- Inner half of a toy puppy's left rear leg. It carries the leg on the hip and takes the drive.
- Datum: the leg's middle plane, x outward; floor; y rearward.
- Hip axle: 4 mm steel at y 46, z 42.5. The leg runs between a boss ending at x −12.2 and a clip at x 2.2.
- Drive link: an eye of 5.0, 7.5 above the axle, between x −12.3 and −14.3. It pulls and pushes with 17 N in normal use, and 170 N when the paw is forced at the end of its stride.
- The body's side is at about x −7.7. Its notch round the axle is 9.2 wide, from 4.6 below to 10.3 above.
- The outer half closes on it at x 0 with the same outline. It is cemented on, and needs locating in the shank and the paw.
- Swing ±11.5°, 100 cycles a minute. Sideways load: 30 N on the sole.
- Used in the dry, with axle and drive pin greased; 100,000 a year.

The hub must take the sideways push: 30 N × 42.5 mm = 1,275 N mm must pass into the axle. I use all the length there is, from x −12.1 to 2, so the couple is about 90 N at each end of 14.1 mm. A forced paw presses harder: 170 N on the pin, 15.3 mm from the hub's outer end, and the 30 N on the sole that causes it both push the same way, so the end toward the body bears on the axle with (170 × 15.3 + 30 × 2) / 14.1 = 189 N. Over 4 mm of the 4 mm axle that is 12 MPa, which ABS stands. The bore is 4.2 mm at the outer end and opens by 0.5° of draft toward the body.

ABS, moulded with a 1.4 mm wall, carries hub, arm and pin in one piece. The wall facing the body is flat at x −7. Two upright ribs and a level one join the hub to the shell, with 0.4 mm radii at their roots.

Through the body's notch goes a short arm, ending in a 4.8 mm drive pin; 170 N on it, 1.2 mm from its root, gives 19 MPa. A slot from inside the leg cores the arm out, leaving 1.4 mm walls round its end and 2.6 mm beside the bore. A solid pin, 4.8 mm thick on 1.4 mm walls, would sink out of round, so a 1.9 mm hole runs on from the slot into the pin, to x −12.9; that leaves 1.45 mm round the hole and 1.4 mm at the pin's tip, and the stress stays at 19 MPa. A thin lip and two 2 mm pegs, one in the shank and one in the paw, locate the outer half.

The part in CadQuery (millimetres):

```python
"""Left rear cover."""

import math
import cadquery as cq

LEG_WALL = 1.4
SKIN_DRAFT = 1.5
DRAFT = 0.7
ROOT_R = 0.4
PLAY, SLIP = 0.2, 0.1  # clearance of mouldings that run or slip together: across, and at one face
LEG_LIP_HEIGHT = 0.7
LEG_LIP = (0.7, 1.2)
LEAD_IN = 0.3
HAUNCH, INNER_HAUNCH = [((0, 45, 42.5), (width, 11.5, 12.5), 2.3, 0) for width in (9.5, 13)]
REAR_LIMB = [
    ((0, 54, 29), (7, 8.5, (12, 11)), 2, 8),  # hock
    ((0, 54, 18), (7, 7, 15), 2.5, 5),  # shank
    ((0, 47.5, 6), (10.5, (13.5, 13), (6, 6.5)), 2.4, 4),  # paw
]
REAR_TOES = ([(4.3, 33), (4.8, 42.5)], 1.2, 0.75, 18)
HIP, HIP_LEVER = (46, 42.5), 7.5
REAR_X = 26
AXLE_D = 4
LINK_X = 11.7
LINK_THICK = 2
DRIVE_PIN_D = 4.8
HUB_END = 2
LEG_RIB = 1
HIP_HUB_D = 8.4
HIP_BOSS_END = LINK_X + LINK_THICK + SLIP
HIP_RIB_PITCH = 5.2
LEVER_ROOT = HIP_BOSS_END + SLIP - REAR_X  # from the rear leg's middle plane
REAR_FLAT = -7
REAR_PEGS = [(54, 25), (50, 6.5)]
PEG_D = 2
PEG_LENGTH = 3
FAR = 150
SPANS = 6  # edges in the outline of a lip or rebate
SECTIONS = (65, 47)  # sections along the spine, and points in each

# A Bezier curve of (y, z, fan), with fan running from -1 at one end to 1 at the other.
REAR_SPINE = [(47, 8, -1), (44, 10, -0.3), (47, 0, 0.1), (55, 4, 0.6), (55, 11, 0.6), (49, 13, -0.5), (55, 54, -0.5), (42, 50, -0.4), (48, 47, 1)]
REAR_LEG, REAR_COVER = [[haunch, *REAR_LIMB] for haunch in (HAUNCH, INNER_HAUNCH)]


def blended(a, b, width):
    """The lesser of two heights, with the crease between them rounded over a width."""
    lesser, gap = (a, b - a) if a < b else (b, a - b)
    return lesser - (1 - gap / width) ** 3 * width / 6 if gap < width else lesser


def height(lumps, x, y, z):
    """How far a point lies outside the body; negative inside."""
    d = math.inf
    for (cx, cy, cz), radii, fullness, blend in lumps:
        rx, ry, rz = [r if isinstance(r, tuple) else (r, r) for r in radii]
        a, b, c = rx[x > cx], ry[y > cy], rz[z > cz]
        u, v, w = abs(x - cx) / a, abs(y - cy) / b, abs(z - cz) / c
        p, q, r = u ** (fullness - 1), v ** (fullness - 1), w ** (fullness - 1)
        size = p * u + q * v + r * w + 1e-12
        off = (size - size ** (1 - 1 / fullness)) / math.hypot(p / a, q / b, r / c, 1e-6)
        d = blended(d, off, blend)
    line, width, depth, top = REAR_TOES
    if z <= top:
        at, (a, b) = complex(abs(x), y), [complex(*p) for p in line]
        off = abs(at - a - (b - a) * min(max(((at - a) / (b - a)).real, 0), 1))
        d += depth * math.exp(-((off / width) ** 2))
    return d


def reach(lumps, start, way, inset):
    """Where a ray from inside meets the drafted surface."""
    lean = math.tan(math.radians(SKIN_DRAFT))
    (x, y, z), (dx, dy, dz) = start, way

    def off(t):
        return height(lumps, x + t * dx, y + t * dy, z + t * dz) + inset + lean * t * dx

    t, d = 0.2, off(0.2)
    while d < 0:
        last, before = t, d
        t += min(max(-d, 0.5), 5)
        d = off(t)
    while abs(d) > 1e-4:
        t, last, before = t - d * (t - last) / (d - before), t, d
        d = off(t)
    return cq.Vector(x + t * dx, y + t * dy, z + t * dz)


def rays(along):
    """The fan of one section, from a little past the parting on one side, over the crown, to the other."""
    n, fan = len(REAR_SPINE) - 1, []
    y, z, u = (sum(math.comb(n, k) * along**k * (1 - along) ** (n - k) * v for k, v in enumerate(column)) for column in zip(*REAR_SPINE))
    for k in range(SECTIONS[1]):
        v = 2 * k / (SECTIONS[1] - 1) - 1
        v *= 0.8 + 0.2 * v * v
        r = math.hypot(u, v) + 1e-9
        turn = math.radians(105) * r
        spread = math.sin(turn) / r
        fan.append(((0, y, z), (math.cos(turn), -v * spread, u * spread)))
    return fan


def section(lumps, along, inset):
    points = [reach(lumps, start, way, inset) for start, way in rays(along)]
    return cq.Wire.assembleEdges([cq.Edge.makeSpline(points, parameters=list(range(len(points))))])


def skin(lumps, inset=0.0, past=0.0):
    """The solid lofted through a form's sections, inset below its surface and running on past its parting."""
    count = SECTIONS[0]
    surface = cq.Solid.makeLoft([section(lumps, k / (count - 1), inset) for k in range(count)]).Faces()[0]
    stock = cq.Solid.makeBox(FAR, 2 * FAR, 2 * FAR, cq.Vector(-past, 50 - FAR, 25 - FAR))
    return min(stock.split(surface).Solids(), key=lambda solid: solid.Volume())


def outline_through(points, spans):
    """A smooth closed curve, which is drawn in so many edges."""
    ends, loop = [round(k * len(points) / spans) for k in range(spans + 1)], points * 2

    def way(k):
        before, after = loop[k] - loop[k - 1], loop[k + 1] - loop[k]
        return (before * (1 / before.Length**2) + after * (1 / after.Length**2)).normalized()

    return cq.Wire.assembleEdges([cq.Edge.makeSpline(loop[a : b + 1], tangents=[way(a), way(b)]) for a, b in zip(ends, ends[1:])])


def seam_steps(lumps):
    """Points round a leg's outline on its parting, each with the way inward."""
    edge = cq.Workplane(obj=skin(lumps)).faces("%PLANE").val().outerWire()
    count, steps = 2 * SECTIONS[0], []
    for k in range(count):
        at = 1 - k / count
        point, along = edge.positionAt(at), edge.tangentAt(at)
        steps.append((cq.Vector(0, point.y, point.z), along.cross(cq.Vector(1, 0, 0))))
    inward = 1 if height(lumps, *(steps[0][0] + steps[0][1]).toTuple()) < 0 else -1
    return [(point, way * inward) for point, way in steps]


def leg_lip(lumps):
    """On a cover: the inner half of its wall runs on into the leg's shell."""
    steps = seam_steps(lumps)
    outer, inner = [outline_through([point + way * inset for point, way in steps], SPANS) for inset in LEG_LIP]
    return cq.Solid.extrudeLinear(outer, [inner], cq.Vector(LEG_LIP_HEIGHT, 0, 0))


def lean_over(length, draft=DRAFT):
    return length * math.tan(math.radians(draft))


def boss(start, end, d, draft):
    """A round boss or hole, d across at its start and widening by the draft."""
    way = cq.Vector(*end) - cq.Vector(*start)
    return cq.Solid.makeCone(d / 2, d / 2 + lean_over(way.Length, draft), way.Length, cq.Vector(*start), way)


def bore(mouth, end, d, draft):
    """A hole with a lead-in, d across at its mouth and narrowing by the draft."""
    way = cq.Vector(*end) - cq.Vector(*mouth)
    lead_in = cq.Solid.makeCone(d / 2 + LEAD_IN, d / 2 - LEAD_IN, 2 * LEAD_IN, cq.Vector(*mouth), way)
    return cq.Workplane(obj=boss(mouth, end, d, -draft)).union(lead_in)


def lever_core():
    """The slot that cores the lever out, from inside the leg, and the hole that runs on from it into the drive pin."""
    pin, width = (HIP[0], HIP[1] + HIP_LEVER), DRIVE_PIN_D - 2 * LEG_WALL
    span = HIP_LEVER - (HIP_HUB_D + width) / 2 - 2 * LEAD_IN
    floor = LEVER_ROOT + LEG_WALL
    return (
        cq.Workplane("YZ", origin=(floor, pin[0], pin[1] - span / 2))
        .slot2D(span + width, width, 90)
        .extrude(REAR_FLAT - LEVER_ROOT + PLAY, taper=-DRAFT)
        # a little narrower than the slot, so that its rim lies on the slot's floor
        .union(boss((floor, *pin), (LINK_X - REAR_X + LEG_WALL, *pin), width - SLIP, -DRAFT))
    )


def hip_web():
    """A rear cover's flat wall, with the hub and the ribs that carry a side load on the paw into it."""
    floor = REAR_FLAT + LEG_WALL
    rise = -0.5 - floor
    lean = 2 * lean_over(rise)
    upright_ribs = (
        cq.Workplane("YZ", origin=(floor, HIP[0], 44))
        .rarray(HIP_RIB_PITCH, 1, 2, 1)
        .rect(LEG_RIB + lean, 32 + lean)
        .extrude(rise, taper=DRAFT)
    )
    level_rib = cq.Workplane("YZ", origin=(floor, 45, HIP[1])).rect(40 + lean, LEG_RIB + lean).extrude(rise, taper=DRAFT)
    return (
        cq.Workplane(origin=(-20, 20, 26))
        .box(floor + 20, 50, 44, centered=False)
        .union(upright_ribs)
        .union(level_rib)
        .union(boss((HUB_END, *HIP), (floor, *HIP), HIP_HUB_D, DRAFT))
        .edges(cq.selectors.BoxSelector((floor - SLIP, 21, 27), (floor + SLIP, 69, 69)))
        .fillet(ROOT_R)
    )


def hip_lever():
    """The arm and drive pin on a rear cover's flat wall."""
    y0, z0 = HIP
    big, small = HIP_HUB_D / 2, DRIVE_PIN_D / 2 + SLIP / 2
    y, z = polar(1, math.asin((big - small) / HIP_LEVER))
    top = z0 + HIP_LEVER
    arm = (
        cq.Workplane("YZ", origin=(LEVER_ROOT, 0, 0))
        .moveTo(y0 - big * y, z0 + big * z)
        .threePointArc((y0, z0 - big), (y0 + big * y, z0 + big * z))
        .lineTo(y0 + small * y, top + small * z)
        .threePointArc((y0, top + small), (y0 - small * y, top + small * z))
        .close()
        .extrude(REAR_FLAT - LEVER_ROOT, taper=-DRAFT)
    )
    drive = (
        cq.Workplane("YZ", origin=(LINK_X - REAR_X, y0, top))
        .circle(DRIVE_PIN_D / 2)
        .extrude(LEVER_ROOT - LINK_X + REAR_X)
        .faces("<X")
        .edges()
        .chamfer(2 * LEAD_IN)
    )
    return arm.union(drive)


def make_left_rear_cover():
    web = hip_web()
    for at in REAR_PEGS:
        web = web.union(boss((0, *at), (-12, *at), PEG_D + 1, DRAFT))
    room = cq.Workplane(obj=skin(REAR_COVER, LEG_WALL, 0.5).mirror("YZ")).cut(web)
    pegs = (
        cq.Workplane("YZ")
        .pushPoints(REAR_PEGS)
        .circle(PEG_D / 2)
        .extrude(PEG_LENGTH)
        .faces(">X")
        .edges()
        .chamfer(LEAD_IN)
    )
    axle_d = AXLE_D + PLAY + 2 * lean_over(HUB_END - LEVER_ROOT, 0.5)
    return (
        cq.Workplane(obj=skin(REAR_COVER).mirror("YZ"))
        .cut(cq.Workplane(origin=(-20, 20, 24)).box(REAR_FLAT + 20, 50, 46, centered=False))
        .cut(room)
        .union(hip_lever())
        .union(boss((HUB_END, *HIP), (0, *HIP), HIP_HUB_D, DRAFT))
        .union(pegs)
        .cut(bore((LEVER_ROOT, *HIP), (HUB_END, *HIP), axle_d, 0.5))
        .cut(lever_core())
        .union(leg_lip(REAR_LEG))
    )


def polar(radius, angle):
    return radius * math.cos(angle), radius * math.sin(angle)


result = make_left_rear_cover()
```
